A dock for a cleaning robot has two lift-out water tanks. Each is carried by a bar across a finger dish in its lid.

- Datum: the lid's top face, at the dish's centre.
- Dish: 90 × 56 mm at the top, corners of 12 mm radius, 20 mm deep. The lid is PC-ABS, flat round the dish.
- The bar stays on the lid for good.
- Fingers go in from both long sides and close under the bar.
- A full tank pulls with 35 N at the bar's middle; allow twice that for a jerk.
- The dock's own lid shuts 7.7 mm above the datum.
- Wet hands, floor cleaner.
- Two per dock, 400,000 a year.

35 N in the middle of a 90 mm span bends the bar with 35 × 90 / 4 = 790 N mm. A flat strip of 16 × 2.2 mm would see 61 MPa, more than PC-ABS bears. So the strip gets a hollow box under it, 5 mm deep with 1.7 mm walls. That brings the stress to about 20 MPa, and to 40 MPa in a jerk, while the bar stands only 2.2 mm above the lid.

The strip is 112 mm long and lies on the lid for 11 mm at each end. Being of the lid's own material, it is welded there by ultrasound. Two flat faces would have no ridge to melt first, and the weld that carries the tank would be patchy. So the underside of each end has two ridges across the strip, 12 mm long, 0.5 mm high, 1 mm wide at the root and 7 mm apart. They melt into the joint, and the strip comes down onto the lid. The box is 84 mm long and drops into the dish with 3 mm free at each end. A width of 16 mm leaves 20 mm for fingers on either side, and 15 mm under the bar.

The box is open below, so a plain two-plate mould makes it.

The part in build123d (millimetres):

```python
"""Tank handle."""

import math
from build123d import *

DRAFT = 0.6


def tan(degrees):
    return math.tan(math.radians(degrees))


def polar(r, degrees, centre=(0, 0)):
    return centre[0] + r * math.cos(math.radians(degrees)), centre[1] + r * math.sin(math.radians(degrees))


def closed(bends):
    """A sketch from its corners in turn: (point,) or (start, middle, end) of an arc."""
    edges = []
    for bend, following in zip(bends, bends[1:] + bends[:1]):
        if len(bend) == 3:
            edges.append(Edge.make_three_point_arc(*bend))
        if (following[0] - bend[-1]).length > 1e-6:
            edges.append(Edge.make_line(bend[-1], following[0]))
    return Face(Wire(edges))


def poly(*corners):
    """A polygon through (x, y), or (x, y, radius) where the corner is rounded."""
    if sum(a[0] * b[1] - b[0] * a[1] for a, b in zip(corners, corners[1:] + corners[:1])) < 0:
        corners = corners[::-1]

    def sketch(grow=0):
        points, bends = [Vector(c[0], c[1]) for c in corners], []
        for k, corner in enumerate(corners):
            a, b = (points[k] - points[k - 1]).normalized(), (points[(k + 1) % len(points)] - points[k]).normalized()
            at = points[k] + Vector(a.Y + b.Y, -a.X - b.X) * (grow / (1 + a.dot(b)))
            if len(corner) == 2 or not corner[2]:
                bends.append((at,))
                continue
            turn = math.atan2(a.cross(b).Z, a.dot(b))
            r = max(corner[2] + (grow if turn > 0 else -grow), 0.2)
            leg = r * math.tan(abs(turn) / 2)
            bends.append((at - a * leg, at + (b - a).normalized() * (math.hypot(r, leg) - r), at + b * leg))
        return closed(bends)
    return sketch


def centred(at, wide, long, r=0, angle=0):
    """A rectangle about a point, turned by an angle."""
    return poly(*[(*polar(v * long / 2, angle + 90, polar(u * wide / 2, angle, at)), r) for u, v in ((-1, -1), (1, -1), (1, 1), (-1, 1))])


def stack(outline, *levels, on=Plane.XY):
    """A ruled loft of an outline through levels (height, grow)."""
    body = Solid.make_loft([(on.location * Pos(0, 0, z) * outline(grow)).outer_wire() for z, grow in levels], ruled=True)
    if not body.faces().filter_by(GeomType.BSPLINE):
        return body
    return Solid(Shell([Face(Wire.make_polygon([e @ 0 for e in f.outer_wire().order_edges()])) if f.geom_type == GeomType.BSPLINE and f.is_planar else f for f in body.faces()]))


def pad(outline, z0, z1, draft=DRAFT, grow=0, on=Plane.XY):
    """An extrusion that is true to size at z0 and narrows toward z1 by its draft."""
    if not draft:
        return Solid.extrude(on.location * Pos(0, 0, z0) * outline(grow), on.z_dir * (z1 - z0))
    return stack(outline, (z0, grow), (z1, grow - abs(z1 - z0) * tan(draft)), on=on)


def flat(items):
    return [s for item in items for s in (flat(item) if isinstance(item, (list, tuple)) else item.solids())]


def join(*features):
    add(flat(features))


def cut(*features):
    add(flat(features), mode=Mode.SUBTRACT)


with BuildPart() as handle:
    join(pad(centred((0, 0), 112, 16, 4), 2.2, 0), pad(centred((0, 0), 84, 16, 4), 0.5, -5))
    cut(pad(centred((0, 0), 84, 16, 4), -5, 0, grow=-1.7))
    join([pad(poly((x - 1, 0.5), (x, -0.5), (x + 1, 0.5)), -6, 6, 0, on=Plane.XZ) for x in (-54, -47, 47, 54)])  # ridges that melt first in the weld

result = handle.part
```
